A control box stands outdoors beside an animatronic figure, and this cover closes its top and both long sides. The tray it fits is 420 mm long and 397 mm wide over its side lips; its two end walls are 391 mm wide and 225 mm high and carry a sponge seal that needs a 3 mm gap.

From the tray's centre and underside, 3.5 mm tapping screws enter each lip at ±150 mm, 16 mm up. In the rear side an outlet filter needs a 92 mm square opening at −130 mm, 165 mm up, and an M5 earth screw sits at +60 mm, 180 mm up; a lead about 400 mm long ties it to the tray. It must shed rain and lift off for service; 40 a year.

Top and sides in one piece leave no seam for rain, so the cover is a U of 1.5 mm DC01, laser-cut flat and folded twice. It is 400 mm wide outside, which gives 397 mm inside and a close fit over the lips. The inside of the top lies 3 mm above the end walls, and the sides clear them by 3 mm too, so the seal is squeezed evenly all round.

The cover is 436 mm long. It overhangs each end by 8 mm as eaves, and water drips clear of the seal.

Four 4.5 mm holes near the lower edges take the screws. With the mains unplugged and these out, it lifts straight up, but the earth lead is some 30 mm too short for it to clear the end walls. Undo the lead at the M5 screw before the cover comes away, and refit it before the mains is plugged in again. The filter's square and the 5.5 mm earth hole are cut in the flat blank. Powder coating, masked at the earth, protects the steel.

CAD program (FreeCAD, mm):

```python
"""Control cover. Drawn on its back: z = 0 is the outside of its top, 229.5 mm above the tray's underside, and z points down.
x points to the rear; y runs along the tray from its centre, plus to the left as seen from behind."""

import FreeCAD as App
import Part
from FreeCAD import Vector

CLEARANCE = {4: 4.5, 5: 5.5, 6: 6.6, 8: 9, 10: 10.5, 12: 13.5, 14: 15.5, 16: 17.5}
BOX = (420, 400, 228)
BOX_SHEET = 1.5
BOX_SCREWS = (-150, 150)
BOX_SCREW_Z = 16
BOX_EAVES = 8
FILTER_CUT = 92
OUTLET_AT = (-130, 165)
COVER_EARTH_AT = (60, 180)
X = Vector(1, 0, 0)


def rounded_block(width, length, height, z, radius):
    """A block that stands on z, centred in x and y, with its two lower edges along y rounded."""
    block = Part.makeBox(width, length, height, Vector(-width / 2, -length / 2, z))
    edges = [e for e in block.Edges
             if abs(e.CenterOfMass.z - z) < 1e-6 and abs(e.CenterOfMass.y) < 1e-6]
    return block.makeFillet(radius, edges)


def channel(width, height, length, sheet):
    """A U of sheet that stands on z = 0, bent about y with an inside radius of one thickness."""
    outside = rounded_block(width, length, height, 0, 2 * sheet)
    inside = rounded_block(width - 2 * sheet, length + 2, height, sheet, sheet)
    return outside.cut(inside)


length, width, height = BOX
cover = channel(width, height, length + 2 * BOX_EAVES, BOX_SHEET)

cuts = [Part.makeCylinder(CLEARANCE[4] / 2, width + 10,
                          Vector(-width / 2 - 5, y, height + BOX_SHEET - BOX_SCREW_Z), X)
        for y in BOX_SCREWS]
cuts.append(Part.makeBox(10, FILTER_CUT, FILTER_CUT,
                         Vector(width / 2 - 5,
                                OUTLET_AT[0] - FILTER_CUT / 2,
                                height + BOX_SHEET - OUTLET_AT[1] - FILTER_CUT / 2)))
cuts.append(Part.makeCylinder(CLEARANCE[5] / 2, 10,
                              Vector(width / 2 - 5, COVER_EARTH_AT[0], height + BOX_SHEET - COVER_EARTH_AT[1]), X))

result = cover.cut(cuts).removeSplitter()
Part.show(result)
```
